A boxing toy robot's fist must push up onto the forearm, stay on through a punch, and come off by hand as a piece of armour. Measured from the forearm's lower end, the forearm is an oval of 35.3 x 29.2 mm with flats 26.4 mm apart at front and rear; each flat runs about 25 mm up and carries a catch 20 mm up, 4 mm wide, 2.4 mm high and 0.7 mm proud. The worst load is 10 N from the front, 20 mm below that end, besides drops from 900 mm. Left and right arms together need 400,000 a year.

The fist is a hollow ABS moulding with walls of about 2 mm, light enough for a loose arm and tough enough for drops. Its ledge meets the forearm's end, and a 1.5 mm guard band stands round the joint.

Two tabs rise along the flats and snap over the catches with about 0.4 mm of overlap. Over the 20 mm from ledge to catch that strains the plastic by only about 0.5%, so it can be refitted often. The tabs thin toward the tip and are crowned outside, which stiffens their foot. Under the 10 N push the moment at the forearm's end is 200 N mm, about 10 N on a tab at the catch.

The grooves for the catches run out toward the robot's body. There they are little seen, and one slide with two blades forms both. The cap is symmetric fore and aft, so a single mould serves both arms. Shallow seams mark fingers and knuckle guard.

CAD program (CadQuery, mm):

```python
"""Fist cap: X fore and aft, Y away from the robot's body, Z up the arm from the elbow's axis; the forearm's lower end is at Z = -39."""

import math
import cadquery as cq

WALL = 1.5
DRAFT = 1
LEAST_DRAFT = 0.6
SLIP = 0.1
FAR = 200  # reach of trimming bodies
FOREARM_FLAT = 13.2
BAND_Z, BAND_DIP, BAND_TOP, BAND_FOOT = (-30.6, -40.5), 5.6, (19.8, 22.4, 19.3), (18.9, 20.2, 18.4)  # it dips toward the body
FIST = [(-59, 8.6, -0.4, 3), (-57.5, 12, 5, 7), (-54.4, 14.3, 9.6, 10.5), (-49.7, 16, 13.6, 13.4), (-44.5, 17.1, 16.5, 15.2), (-39.5, 17.5, 18, 15.9)]  # z, inner, outer, half depth
FIST_WALL, FIST_SEAM_Y, FINGER_GAPS, GROOVE = 2, -0.8, (-11, -5.6, 0, 5.6, 11), 1
GUARD_PANEL, PAD_RISE = [(0, -57), (6, -51), (10, -40)], 0.5
TAB = [(-39, -10, 9.5, 1.6, 2.7), (-30, -9.6, 8.8, 1.35, 2.4), (-12, -7, 5.8, 1, 1.4)]  # z, edges, thickness at edge and crown
TAB_END = [(-12, -16.4), (12, -12)]
THUMB = [(-9, -40), (-8.6, -44.4), (-7, -46.2), (-4, -46.2), (-2.4, -44.4), (-2, -40), (-2.4, -20), (-6.6, -20.6)]
CATCH_Z, CATCH = -19, (4, 2.4, 0.7)

ledge, tip = -39, FIST[0][0] - 1


def tan(degrees):
    return math.tan(math.radians(degrees))


def beside(before, point, after, by):
    """A corner of a line, moved to the line's left."""
    a = (cq.Vector(*point) - cq.Vector(*before)).normalized()
    b = (cq.Vector(*after) - cq.Vector(*point)).normalized()
    way = (a + b) * (by / (1 + a.dot(b)))
    return point[0] - way.y, point[1] + way.x


def oval(half, y0, y1, mid=0, n0=2.5, n1=2.5, count=48):
    """Points of a full oval, widest at mid; n is 2 for an ellipse and more for a squarer end."""
    points = []
    for k in range(count):
        angle = math.radians(360 * k / count - 90)
        u, v = math.cos(angle), math.sin(angle)
        reach, n = (y1 - mid, n1) if v > 0 else (mid - y0, n0)
        r = (abs(u) ** n + abs(v) ** n) ** (-1 / n)
        points.append((half * r * u, mid + reach * r * v))
    return points


def curve(points, z):
    """A smooth closed line."""
    spline = cq.Edge.makeSpline(
        [cq.Vector(x, y, z) for x, y in points],
        periodic=True,
        parameters=[float(k) for k in range(len(points) + 1)],
    )
    return cq.Wire.assembleEdges([spline])


def across(points):
    """An outline in Y and Z, drawn along X."""
    return cq.Workplane("YZ").workplane(offset=-FAR).polyline(points).close().extrude(2 * FAR)


def fist_body(wall=0):
    """The fist, or a body that lies a wall inside it."""
    last = len(FIST) - 1
    sections = []
    for k, (z, *sizes) in enumerate(FIST):
        inner, outer, depth = (size - wall * min(0.3 + 0.25 * k, 1) for size in sizes)
        z += wall * (1 - k / last) ** 2
        if k == last and wall > GROOVE:
            z = ledge
        sections.append(curve(oval(depth, -inner, outer, (outer - inner) / 2, 2.8, 2.2), z))
    return cq.Workplane(obj=cq.Solid.makeLoft(sections))


def band_body(wall=0, lift=0):
    def level(z, inner, outer, depth):
        return curve(oval(depth - wall, wall - inner, outer - wall, 0, 2.8, 2.5), z)

    return cq.Workplane(obj=cq.Solid.makeLoft([level(BAND_Z[1] + lift, *BAND_FOOT), level(BAND_Z[0], *BAND_TOP)], True))


def band_top(y):
    return BAND_Z[0] - BAND_DIP * (BAND_TOP[1] + 1 - y) / (BAND_TOP[0] + BAND_TOP[1] + 2)


def tab_body(proud=0):
    """A tab of the fist cap, flat toward the forearm and crowned outside."""
    sections = []
    for z, y0, y1, edge, crown in TAB:
        x = FOREARM_FLAT + SLIP / 2 + (z - TAB[0][0]) * tan(LEAST_DRAFT)
        section = (
            cq.Workplane("XY", origin=(0, 0, z))
            .moveTo(x + edge + proud, y0)
            .threePointArc((x + crown + proud, (y0 + y1) / 2), (x + edge + proud, y1))
            .lineTo(x, y1)
            .lineTo(x, y0)
            .close()
        )
        sections.append(section.val())
    return cq.Workplane(obj=cq.Solid.makeLoft(sections, True))


def catch_groove():
    """The groove in a tab that takes the forearm's catch; it runs out toward the body."""
    width, high, proud = CATCH
    groove = [(FOREARM_FLAT + x, CATCH_Z + z) for x, z in ((-2, -high / 2 - 0.4), (0, -high / 2 - 0.4), (proud + SLIP, -0.1), (proud + SLIP, high / 2), (-2, high / 2))]
    start, length = width / 2 + 0.5, width / 2 + 0.5 + 2 * BAND_TOP[0]
    spread = length * tan(LEAST_DRAFT)
    wide_end = [beside(a, p, b, -spread) for a, p, b in zip([groove[-1], *groove], groove, [*groove[1:], groove[0]])]
    return (
        cq.Workplane("XZ", origin=(0, start, 0))
        .polyline(groove).close()
        .workplane(offset=length)
        .polyline(wide_end).close()
        .loft(ruled=True)
    )


cap = fist_body()

# a seam parts the knuckle guard from the fingers
seam = across([(FIST_SEAM_Y - 0.8, tip), (FIST_SEAM_Y + 0.8, tip), (FIST_SEAM_Y + 0.55, BAND_Z[1] + 0.5), (FIST_SEAM_Y - 0.55, BAND_Z[1] + 0.5)])
fingers = (
    cq.Workplane("XY", origin=(0, 0, tip))
    .pushPoints([(x, FIST_SEAM_Y - 12) for x in FINGER_GAPS])
    .rect(1.5, 24)
    .extrude(BAND_Z[1] + 0.5 - tip, taper=LEAST_DRAFT)
)
cap = cap.cut(seam.union(fingers).cut(fist_body(GROOVE)))

# raised pads for the thumb and the knuckle guard
panel = (
    cq.Workplane("XZ", origin=(0, FIST_SEAM_Y + 2, 0))
    .polyline([*GUARD_PANEL, *((-x, z) for x, z in reversed(GUARD_PANEL[1:]))])
    .close()
    .extrude(-FAR)
)
cap = cap.union(fist_body(-PAD_RISE).intersect(across(THUMB)))
cap = cap.union(fist_body(-PAD_RISE).intersect(panel))

# guard band, standing off the forearm on a ledge
band_trim = across([(-FAR / 4, tip), (FAR / 4, tip), *((y, band_top(y)) for y in (FAR / 4, -FAR / 4))])
cap = cap.union(band_body().intersect(band_trim))
opening, narrowing = 2 * FOREARM_FLAT + SLIP, 2 * (ledge - tip) * tan(DRAFT)
hollow = (
    cq.Workplane("XY", origin=(0, 0, ledge))
    .rect(opening, FAR)
    .workplane(offset=tip - ledge)
    .rect(opening - narrowing, FAR - narrowing)
    .loft(ruled=True)
)
cap = cap.cut(band_body(WALL, ledge - BAND_Z[1])).cut(fist_body(FIST_WALL).intersect(hollow))

# two tabs slide up the forearm's flats and catch there
tab = (
    tab_body()
    .union(tab_body(PAD_RISE).intersect(across(THUMB)))
    .intersect(across([*TAB_END, (TAB_END[1][0], tip), (TAB_END[0][0], tip)]))
    .cut(catch_groove())
)
result = cap.union(tab).union(tab.mirror("YZ"))
```
